Needed: the bottom cover of a drone's electronics bay, from which the flight battery hangs. Measure from the body centre, X forward, Y left.

- Eight columns above it, 6 mm across, with M3 threads at x ±36 and ±96, y ±23.
- Two battery straps, 25 mm wide and 2 mm thick, rise through it at x = 18 and x = -57. The battery is 49 mm wide and weighs 0.82 kg; allow 3 g.
- A 38 mm wide rubber pad lies under the middle.
- The same straps hold the landing skid under the battery. The whole drone, 4.6 kg, stands on it, so a landing pushes up through the battery and the pad. Skid, straps and plugs add about 0.1 kg to what hangs here.
- A 20 mm strap at x = 64 holds a video unit 38 mm wide on top.
- Two 6 mm supply leads at y ±7.5 need a tie at x = -91 that takes the pull of unplugging.
- Room: 210 x 60 mm.
- 200 a year, used outdoors in dry weather.

The battery and what hangs with it pull 0.92 x 9.81 x 3 = 27 N through two straps, each about 20 mm from a pair of columns. A landing pushes harder: at the same 3 g the other 3.68 kg give 3.68 x 9.81 x 3 = 108 N. Even if all of that pressed midway between columns 72 mm apart, on the 47 mm of width that the slots leave, the plate would see 108 x 72 / 4 / (47 x 4² / 6) = 15.5 MPa in bending. The laminate bears about 100 MPa, so a flat plate is enough. It is 4 mm phenolic laminate, routed to 202 x 54 mm.

All strap slots are 3.4 mm wide and centred at y ±21.5. Their inner edges fall at 19.8 mm, just outside the pad, and 3.8 mm of plate remains outboard. The slots have round ends beyond the strap's full width, so the webbing lies flat. The tightest places are between the column holes and the plate's edge, and between the front battery slot and the column hole at x = 36. Each leaves 2.4 mm; look there first for cracks.

Two 3.2 mm holes at y ±11 let a cable tie hold both supply leads down.

The part in OpenSCAD (millimetres):

```openscad
// Floor plate.

$fn = 96;

M3_CLEAR = 3.2;
SIDES = [1, -1];
PLATE_T = 4;
STRAP_W = 25;
BODY_END = 101;
FLOOR_HALF = 27;
CORNER_R = 4;
POST_X = [96, 36, -36, -96];
POST_Y = 23;
STRAP_X = [18, -57];
SLOT_Y = 21.5;
SLOT_W = 3.4;
POWER_Y = 7.5;
VIDEO_X = 64;
VIDEO_STRAP_W = 20;
TIE_T = 1;
MAIN_D = 6;
MAIN_TIE_X = -91;

module paired(xs, y) {
    for (x = xs, side = SIDES)
        translate([x, side * y])
            children();
}

module slot(length, width) {
    hull()
        for (side = SIDES)
            translate([side * length / 2, 0])
                circle(d = width);
}

linear_extrude(PLATE_T)
    difference() {
        offset(r = CORNER_R)
            square([2 * (BODY_END - CORNER_R), 2 * (FLOOR_HALF - CORNER_R)], center = true);
        paired(POST_X, POST_Y)
            circle(d = M3_CLEAR);
        paired(STRAP_X, SLOT_Y)
            slot(STRAP_W, SLOT_W);
        paired([VIDEO_X], SLOT_Y)
            slot(VIDEO_STRAP_W, SLOT_W);
        paired([MAIN_TIE_X], POWER_Y + (MAIN_D + TIE_T) / 2)  // for the main leads' tie
            circle(d = M3_CLEAR);
    }
```
